Inside a hollow milling spindle, springs pull a collet upwards to grip the cutter. The part wanted here links the collet to the springs. All heights are in mm above the spindle's nose face.

- The collet has an M8 thread from 42 to 56. Its flat top at 56 must be tightened against a stop.
- A nut, M8 and 9 high, takes the spring force. Its underside must seat at 229.5, because that sets the springs' length.
- A bush with a 10.03 bore guides the part from 182 to 197. The spindle's bore is 11.8 at its narrowest.
- A pressed 4 mm cross pin at 203 makes it turn with the spindle.
- Pull: 1,800 N, or 2,250 N with strong springs.
- To release, a piston face at 242 comes down 3 mm and must push the part down 1 mm, without touching the nut.
- It turns at up to 18,000 rpm, in light oil.
- Yearly need: one.

The 10.03 mm bush allows bright bar to run in its own 10 mm size, so only the ends need turning. I use 42CrMo4 because the threaded ends carry every tool change.

The bar is 196 mm long, from height 44 to 240. Its top is then 2 mm below the resting piston, and the piston's 3 mm stroke moves it by 1 mm. It also stands 1.5 mm above the nut, so the piston meets the bar first.

Each end is an M8 stud beyond a 10 mm shoulder. The shoulders are at 56 and 229.5, so collet and nut are tightened to fixed places and the springs' length needs no setting.

Behind each thread is a relief, 6 mm in diameter and 2.5 mm long, which lets the mating part reach the shoulder. It is also the weakest section: 2,250 N on 28.3 mm² gives 80 MPa, and tightening adds to it. The cross hole at height 203 is reamed to 3.98 mm to hold the pin by a press fit.

The part in CadQuery (millimetres):

```python
"""Drawbar, upright as fitted. Its z = 0 is its lower end, 44 above the spindle's nose face."""

import cadquery as cq

SHAFT_L = 206
COLLET_L = 56
DRAWBAR_D, DRAWBAR_Z, DRAWBAR_L = 10, 44, 196
KEY_PIN_TIGHT = 3.98
KEY_PIN_Z = 203
DISCS_L = 21.5
SUPPORT_WASHER = (10.1, 23, 2)
DISCS_Z = SHAFT_L + SUPPORT_WASHER[2]
TARGET_Z = DISCS_Z + DISCS_L

DRAWBAR_NECK_D, DRAWBAR_NECK_L = 6, 2.5
DRAWBAR_SHOULDERS = (COLLET_L - DRAWBAR_Z, TARGET_Z - DRAWBAR_Z)  # collet and nut are tightened against them, which sets the discs' length


def drawbar_end(end, shoulder, way):
    """An M8 stud, from its tip to its shoulder."""
    neck = shoulder - way * DRAWBAR_NECK_L
    return [(0, end), (3.2, end), (4, end + way * 0.8), (4, neck), (DRAWBAR_NECK_D / 2, neck), (DRAWBAR_NECK_D / 2, shoulder), (DRAWBAR_D / 2, shoulder)]


DRAWBAR_ENDS = (drawbar_end(0, DRAWBAR_SHOULDERS[0], 1), drawbar_end(DRAWBAR_L, DRAWBAR_SHOULDERS[1], -1))

bar = (
    cq.Workplane("XZ")
    .polyline(DRAWBAR_ENDS[0] + DRAWBAR_ENDS[1][::-1])
    .close()
    .revolve(360, (0, 0, 0), (0, 1, 0))
)
key_pin_hole = (
    cq.Workplane("YZ", origin=(0, 0, KEY_PIN_Z - DRAWBAR_Z))
    .circle(KEY_PIN_TIGHT / 2)
    .extrude(DRAWBAR_D, both=True)
)

result = bar.cut(key_pin_hole)
```
